- Job: keep grit and splashes out of the bearing bore on the underside of a drone motor. The bearing behind it has its own rubber seal.
- Datum: the motor's mounting face, heights inward in mm.
- Bore in the aluminium base: recess 25.2 across and 1.3 deep, then 24.1 across, with a groove 24.9 across from 5.3 to 6.4.
- An arm plate is bolted flat over the face, so nothing may stand proud.
- Behind it spin a 17.6 disc and its screw heads, the lowest at 2.55. The bearing starts at 7.2.
- It goes in with a thumb's push, and a pick must get it out again for service.
- Pesticide mist, rain and dust. No load but its own hold.
- 1,500 a year.

It has to snap in, stay below the face and come out again, so I mould it in PA6 with two hooks in one piece with the disc. The disc is 25 mm across and 1 mm thick, and lies 0.3 mm under the mounting face when pushed home. The barbs catch at 5.45 mm and the groove starts at 5.3, so the cap has 0.15 mm of play and stays at least 0.15 mm under. A disc 1.2 mm thick would lie only 0.1 mm under when pushed home, and could hang 0.05 mm proud.

Each hook is 0.8 mm thick and 2.4 mm wide. Its barb is rounded to 24.7 mm and must bend in 0.3 mm to pass the 24.1 mm bore. Over 4.15 mm of stem that strains the root by 1.5 × 0.8 × 0.3/4.15² = 2.1%, which nylon takes. A 30 degree ramp leads the barb in. The hooks stand outside 10 mm radius, clear of the spinning disc.

Over each barb a stepped notch goes through the rim. Mould steel reaches through it to form the catching face, so no slide is needed, and a pick fits there. The notches stay open, which the bearing's own seal allows.

The model, in CadQuery:

```python
"""Cap. Heights run inward from its outer face, which lies CAP_Z inside the mounting face when pushed home."""

import math
import cadquery as cq

RECESS_DEPTH = 1.3
CATCH_Z = 5.3
CAP_D, CAP_T = 25, 1  # thin enough to stay under the mounting face when the cap hangs on its barbs
CAP_Z = RECESS_DEPTH - CAP_T
NOTCH_X, NOTCH_W, NOTCH_STEP = 10.5, 2.8, 0.3
HOOK_X, HOOK_T, HOOK_W = 11.3, 0.8, 2.4  # the stem stands close under its barb, so that a push bends it inward
BARB_D, NOSE_D, BARB_RAMP = 24.7, 23.4, 30
HOOK_CATCH, HOOK_LAND = CATCH_Z - CAP_Z + 0.15, 0.2
HOOK_TOP = HOOK_CATCH + HOOK_LAND + (BARB_D - NOSE_D) / 2 / math.tan(math.radians(BARB_RAMP))
DRAFT = 1


def half_section(*corners):
    """A turned outline through (diameter, height) corners, ready to revolve."""
    return cq.Workplane("XZ").polyline([(d / 2, z) for d, z in corners]).close()


def hook_front(z):
    return HOOK_X + (z - CAP_T) * math.tan(math.radians(DRAFT))


back, taper, outside = HOOK_X - HOOK_T, hook_front(HOOK_TOP) - HOOK_X, CAP_D + 2
cap = cq.Workplane("XY").circle(CAP_D / 2).extrude(CAP_T)

# a stepped notch over each barb, for a pick and for the mould's steel
for inner, depth in ((NOTCH_X, NOTCH_STEP), (HOOK_X, CAP_T)):
    cap = cap.cut(
        cq.Workplane("XY")
        .polarArray(inner + CAP_D / 4, 0, 360, 2)
        .rect(CAP_D / 2, NOTCH_W)
        .extrude(depth)
    )

# two snap hooks
hook = (
    cq.Workplane("XZ")
    .polyline([(back, CAP_T), (HOOK_X, CAP_T), (hook_front(HOOK_CATCH), HOOK_CATCH), (CAP_D / 2, HOOK_CATCH),
               (CAP_D / 2, HOOK_TOP), (back + taper, HOOK_TOP)])
    .close()
    .extrude(HOOK_W / 2, both=True)
)
cap = cap.union(hook).union(hook.mirror("YZ"))

# their barbs are round like the bore, with a ramp
cap = cap.cut(
    half_section((BARB_D, HOOK_CATCH), (BARB_D, HOOK_CATCH + HOOK_LAND), (NOSE_D, HOOK_TOP), (outside, HOOK_TOP), (outside, HOOK_CATCH))
    .revolve(360, (0, 0, 0), (0, 1, 0))
)

result = cap
```
